On a router's feed screw, a locknut clamps the bearings. This small piece passes the nut's force to the first bearing, and it turns with the screw at up to 300 rpm.

- Bearing side: inner ring, bore 10 mm and outside 15.1 mm. The rubber seal and outer ring around it stand still and mustn't be touched.
- Nut side: M8 x 1, with a seat face 12.8 mm across.
- The screw's 9.99 mm journal ends 2.6 mm in front of the bearing.
- Around it is a fixed wall with a 17.5 mm hole, from 1 to 5 mm in front of the bearing. The nut must seat level with the wall's front, so that a socket takes its whole hexagon.
- Clamping force: up to 4.4 kN.
- Wood dust can come through the wall's hole from the nut's side.
- 20 a year.

Seating the nut level with the wall makes the piece 5 mm long. It rides on the last 2.6 mm of journal with a 10.1 bore and overhangs the rest, so the nut can't bottom on the screw.

Two diameters do two jobs. The last 1 mm is 14.5 across and touches only the inner ring. The other 4 mm is 16.5 across and fills the wall's hole to within 0.5 a side, which leaves dust a narrow gap. A plain 14.5 sleeve would leave 1.5.

The hardest-pressed place is under the nut. Between its 12.8 face and the broken edge of the bore lie about 39 mm², so 4.4 kN makes 114 MPa. Free-cutting steel takes that, and the whole piece is simple lathe work.

The model, in OpenSCAD:

```openscad
// Locknut spacer. The nut seats at z = 0, and the bearing's inner ring is at z = 5.

$fn = 96;

edge = 0.3;  // broken edge
spacer_d = 14.5;  // bears on an inner ring only
spacer_bore = 10.1;
lock_spacer_length = 5;
lock_spacer_rim_d = 16.5;  // leaves dust only a narrow gap in the wall's hole
lock_spacer_rim = 4;

module spacer() {
    rotate_extrude()
        polygon([
            [spacer_bore / 2 + edge, 0],
            [lock_spacer_rim_d / 2 - edge, 0],
            [lock_spacer_rim_d / 2, edge],
            [lock_spacer_rim_d / 2, lock_spacer_rim],
            [spacer_d / 2, lock_spacer_rim],
            [spacer_d / 2, lock_spacer_length - edge],
            [spacer_d / 2 - edge, lock_spacer_length],
            [spacer_bore / 2 + edge, lock_spacer_length],
            [spacer_bore / 2, lock_spacer_length - edge],
            [spacer_bore / 2, edge]
        ]);
}

spacer();
```
